A ducted propeller works in a tunnel under a boat's stern. Above it, a channel for the thruster's pylon runs out to the transom, and the propeller can suck air along it. Close that path just above the duct.

Datum: the shaft's axis, heights upward.
- Channel: 60 mm wide at the roof, which is at 102. Each side opens out by 2 degrees downward.
- Tunnel: radius 66. Duct: outside radius 64.
- The pylon's cable trough is 17 mm wide and fills the middle of the channel, from 74.5 up to the roof. The pylon's top is bedded in sealant there, so no air passes over the trough.
- A flat web on the pylon, 52 mm wide, stands across the channel from 64.5 up to the roof. The closure may use the 16 mm behind it.

The closure goes on the thruster first. The duct follows from astern, and then the whole thruster is pushed up into the moulded hull, whose sizes scatter. Suction is at most 11 kPa, pulling forward. It stays wet for years. 200 a year.

Moulded walls that scatter, and a thruster that slides in from below, rule out a rigid plate. I use closed-cell EPDM sponge, 12 mm thick, laser cut from self-adhesive sheet and stuck to the back of the web. Suction pulls it against the web, so the sponge needn't carry that load alone.

The upper part is a block 1.5 mm oversize at the roof. Its sides slope with the channel's, and are oversize by 1.5 mm each at the top and 1.3 mm at the tunnel. A slot 16 mm wide, open at the top, lets it slip up round the 17 mm trough and grip it. Below the trough, about 12 mm of sponge joins the two halves.

From there a thin crescent runs down between duct and tunnel, 70 degrees to each side of the top. It is 3.5 mm thick in a 2 mm gap, so it still seals if the duct sits off centre. The corners between block and crescent are rounded to follow the hull's edges.

The model, in build123d:

```python
"""Tunnel baffle. Closed-cell sponge: a block in the channel, and a crescent between duct and tunnel. The sketch's origin is the shaft's axis; x runs across the boat, y is the height, and z runs aft from the web."""

import math
from build123d import *

RIDGE_R = 7
THRUST_Z = 64
TUNNEL_R = 66
CHANNEL_W = 60
CHANNEL_Z = 166
DUCT_R = 64
BAFFLE_T = 12
BAFFLE_SQUEEZE = 1.5
BAFFLE_ANGLE = 140
PYLON_Z = CHANNEL_Z - THRUST_Z
CONDUIT_Z = 83
PYLON_W = 17


def outline(*points, plane=Plane.XZ):
    """A polygon on a plane; a corner with a third number is rounded to that radius."""
    with BuildSketch(plane) as sketch:
        Polygon(*(p[:2] for p in points), align=None)
        for p in points:
            if len(p) > 2:
                fillet(sketch.vertices().sort_by_distance((p[0], p[1], 0))[0], p[2])
    return sketch.sketch


side, top, spread = CHANNEL_W / 2 + BAFFLE_SQUEEZE, PYLON_Z + BAFFLE_SQUEEZE, math.radians(BAFFLE_ANGLE / 2)
tip = (2 * TUNNEL_R * math.sin(spread), 2 * TUNNEL_R * math.cos(spread))
with BuildPart() as baffle:
    with BuildSketch() as flat:
        Circle(TUNNEL_R + BAFFLE_SQUEEZE / 2)
        add(outline((side + 2, TUNNEL_R / 2), (side, top, 4), (-side, top, 4), (-side - 2, TUNNEL_R / 2), plane=Plane.XY))
        fillet(flat.vertices().filter_by_position(Axis.Y, TUNNEL_R / 2, TUNNEL_R), RIDGE_R - 1)
        Polygon((0, 0), tip, (tip[0], 2 * top), (-tip[0], 2 * top), (-tip[0], tip[1]), align=None, mode=Mode.INTERSECT)
        Circle(DUCT_R - BAFFLE_SQUEEZE / 2, mode=Mode.SUBTRACT)
        with Locations((0, CONDUIT_Z - PYLON_W / 2 + 0.5)):
            RectangleRounded(PYLON_W - 1, PYLON_Z, 6, align=(Align.CENTER, Align.MIN), mode=Mode.SUBTRACT)
    extrude(amount=BAFFLE_T)

result = baffle.part
```
